On the moving carriage of a robot track, an oil pump and an air regulator need a common mount on the upright face of the drive gearbox. Taking the lower of the gearbox's two M8 threads as zero, the other is 50 mm above it; the pump's M6 screws are at (50, −65) and (120, −65), with its back reaching from 76 mm below zero to 166 mm above, and the regulator's M6 screws are at (−103, 57) and (−35, 57). The full pump weighs 4.3 kg and the regulator 0.6 kg, both see up to 18 m/s² square to the plate and some oil, the carriage deck lies 130 mm below zero, and 100 mounts a year are wanted.

Everything mounts in one plane, so a flat plate is enough: S235, laser-cut, tapped in a jig and zinc plated against oil and damp.

The shape follows the two units. An upright 115 × 240 mm stands behind the pump, whose two screws are both at its foot; without a back to lean on, the pump would rock on them. A tongue 150 × 90 mm runs from the upright across the gearbox screws to the regulator.

Thickness comes from the threads. At 8 mm, M6 screws get more than one diameter of thread and need no nuts behind the plate, where the gearbox covers one of the regulator's screws. Strength is ample: 4.3 kg × 18 m/s² at about 85 mm is 6.6 N m, or 9 MPa in the 90 mm high tongue, across its two screw holes. The gearbox screws pass through 9 mm holes. The lower edge stays 50 mm above the deck.

The model, in FreeCAD:

```python
"""Service plate. x runs toward the pump and y up from the deck, so the brief's zero, the gearbox's lower thread, is at (366.7, 130); z = 0 lies on the gearbox."""

import math
import FreeCAD as App
import Part
from FreeCAD import Vector

CLEAR = {3: 3.4, 4: 4.5, 5: 5.5, 6: 6.6, 8: 9, 10: 11, 12: 13.5, 16: 17.5, 20: 22}


def grid(us, vs):
    return [(u, v) for u in us for v in vs]


def about(centre, points):
    return [(centre[0] + u, centre[1] + v) for u, v in points]


def outline(points, r):
    """A polygon with corners of radius r."""
    arcs = []
    for before, here, after in zip(points[-1:] + points, points, points[1:] + points[:1]):
        p = Vector(*here, 0)
        a, b = (Vector(*before, 0) - p).normalize(), (Vector(*after, 0) - p).normalize()
        half = a.getAngle(b) / 2
        run = r / math.tan(half)
        arcs.append((p + a * run, p + (a + b).normalize() * (r / math.sin(half) - r), p + b * run))
    edges = []
    for arc, after in zip(arcs, arcs[1:] + arcs[:1]):
        edges.append(Part.Arc(*arc).toShape())
        edges.append(Part.LineSegment(arc[-1], after[0]).toShape())
    return Part.Face(Part.Wire(edges))


def plate(sketch, t, *holes):
    """A flat piece on z = 0; holes are (diameter, places)."""
    tools = [Part.makeCylinder(d / 2, t, Vector(x, y, 0)) for d, at in holes for x, y in at]
    return sketch.extrude(Vector(0, 0, t)).cut(tools)


RACK_X = 283
RACK_PITCH = 10
RACK_LINE = RACK_X + 14  # pitch line
TRACK_PINION_TEETH = 30
DRIVE_AT = (RACK_LINE + RACK_PITCH / math.pi * TRACK_PINION_TEETH / 2, -520)
SERVICE_T = 8
SERVICE = [(385, 50), (500, 50), (500, 290), (385, 290), (385, 200), (235, 200), (235, 110), (385, 110)]
SERVICE_SCREWS = grid((DRIVE_AT[0] + 22,), (130, 180))
PUMP_AT, PUMP_SCREWS = (452, 150), [(-35, -85), (35, -85)]
REGULATOR_AT, REGULATOR_SCREWS = (298, 165), [(-34, 22), (34, 22)]
SERVICE_TAPS = about(PUMP_AT, PUMP_SCREWS) + about(REGULATOR_AT, REGULATOR_SCREWS)  # M6, through

result = plate(outline(SERVICE, 6), SERVICE_T, (CLEAR[8], SERVICE_SCREWS), (6, SERVICE_TAPS))
Part.show(result)
```
